- Closes the front of a 1U rack unit between its left bay and left rack ear, back to floor and cover, and lets cooling air in beside the bay. No opening over 4 mm.
- Datum: front plane; x leftward from the bay module's edge; z up from the unit's underside.
- Floor and cover start 22 mm behind the front, with outer faces at z 0 and 43.65.
- The module's tab lies in the front plane, 1.21 mm thick: x 0 to 14.5, z 6 to 27, corner radius 1.5. It slides out forwards.
- Behind it, a steel flange faces forward at 1.21 mm depth, with an M3 thread at x 9.5, z 35.
- The ear's face starts at x 28.6. Its bend cuts through the front plane from x 26.4, z 10.8 to 32.8.
- Side wall: x 26.7 to 27.5, z 3 to 42.1, from 5 mm depth back.
- Handling loads only. 1,500 a year.

There is one thread to hold it, and two neighbours cut into its outline. I use 1.21 mm galvanised steel, which just fills the depth before the flange. It is laser cut, folded and painted on the outside.

The face is 27.7 mm wide. Flanges at top and bottom run back 21.5 mm and stop 0.5 mm short of cover and floor. They close the gap and stiffen the face. The side wall passes between them.

A notch leaves 0.5 mm round the module's tab, so the tab slides out freely. A second notch takes the ear's bend with 0.3 mm above and below. This also keeps the panel from turning about its single screw. The screw's countersink is 5 mm wide, so a 4.5 mm head sits 0.25 mm below the face.

Seven 2.8 mm holes in a column admit air. They fit between the notches with at least 3 mm of metal on each side.

The model, in FreeCAD:

```python
"""Left panel. x runs rightward from the middle of the unit, so the brief's x 0 is at -185.5 here; y runs back from the front plane."""

import math

import FreeCAD as App
import Part
from FreeCAD import Vector

THIN, SHEET, THICK = 0.76, 1.21, 1.9
SEAM = 0.3
PLAY = 0.5
M3_CLEAR = 3.4
HEIGHT = 43.65
MID = HEIGHT / 2
EAR_LEG_H = 22
HALF = 213
NOSE = 22
INNER = HALF - THIN
BAY_X, BAY_HALF, FRONT_HALF = 111, 74.5, 213.7
FIX_X = 84
FIX_Z = 35
FIX_SINK = 5
THUMB_Z = 16.5
TAB_X, TAB_H, TAB_R = 89, 21, 1.5
VENT_X = 205
VENT_D = 2.8
VENT_PITCH = 5.1

BACK = Vector(0, 1, 0)


def channel(span):
    """The panel's section, run across the span: a face with flanges back towards the cover and the floor."""
    depth = NOSE - PLAY
    bend = 2 * SHEET
    outer = bend - bend * math.sqrt(0.5)
    inner = bend - SHEET * math.sqrt(0.5)

    def line(*points):
        return Part.LineSegment(*[Vector(span[0], y, z) for y, z in points]).toShape()

    def arc(*points):
        return Part.Arc(*[Vector(span[0], y, z) for y, z in points]).toShape()

    section = Part.Wire([
        line((depth, HEIGHT), (bend, HEIGHT)),
        arc((bend, HEIGHT), (outer, HEIGHT - outer), (0, HEIGHT - bend)),
        line((0, HEIGHT - bend), (0, bend)),
        arc((0, bend), (outer, outer), (bend, 0)),
        line((bend, 0), (depth, 0)),
        line((depth, 0), (depth, SHEET)),
        line((depth, SHEET), (bend, SHEET)),
        arc((bend, SHEET), (inner, inner), (SHEET, bend)),
        line((SHEET, bend), (SHEET, HEIGHT - bend)),
        arc((SHEET, HEIGHT - bend), (inner, HEIGHT - inner), (bend, HEIGHT - SHEET)),
        line((bend, HEIGHT - SHEET), (depth, HEIGHT - SHEET)),
        line((depth, HEIGHT - SHEET), (depth, HEIGHT)),
    ])
    return Part.Face(section).extrude(Vector(span[1] - span[0], 0, 0))


def tabs(bay, gap=0):
    """The outline across a module from the tab on one side to the tab on the other, enlarged all round by the gap, one sheet deep."""
    width = 2 * (TAB_X + gap)
    height = TAB_H + 2 * gap
    block = Part.makeBox(width, SHEET, height, Vector(bay - width / 2, 0, THUMB_Z - height / 2))
    corners = [e for e in block.Edges if e.BoundBox.YLength > SHEET / 2]
    return block.makeFillet(TAB_R + gap, corners)


side = -1

panel = channel((side * FRONT_HALF, side * (BAY_X + BAY_HALF + PLAY)))

tab_opening = tabs(side * BAY_X, PLAY)

ear_edge = INNER - THICK - SEAM
notch_h = EAR_LEG_H + 2 * SEAM
ear_notch = Part.makeBox(
    FRONT_HALF - ear_edge, SHEET, notch_h, Vector(side * FRONT_HALF, 0, MID - notch_h / 2)
)

panel = panel.cut(tab_opening).cut(ear_notch)

for k in range(-3, 4):
    vent = Vector(side * VENT_X, 0, MID + k * VENT_PITCH)
    panel = panel.cut(Part.makeCylinder(VENT_D / 2, SHEET, vent, BACK))

fix = Vector(side * (BAY_X + FIX_X), 0, FIX_Z)
fix_hole = Part.makeCylinder(M3_CLEAR / 2, SHEET, fix, BACK)
fix_sink = Part.makeCone(FIX_SINK / 2, 0, FIX_SINK / 2, fix, BACK)
panel = panel.cut(fix_hole.fuse(fix_sink))

result = panel
Part.show(result)
```
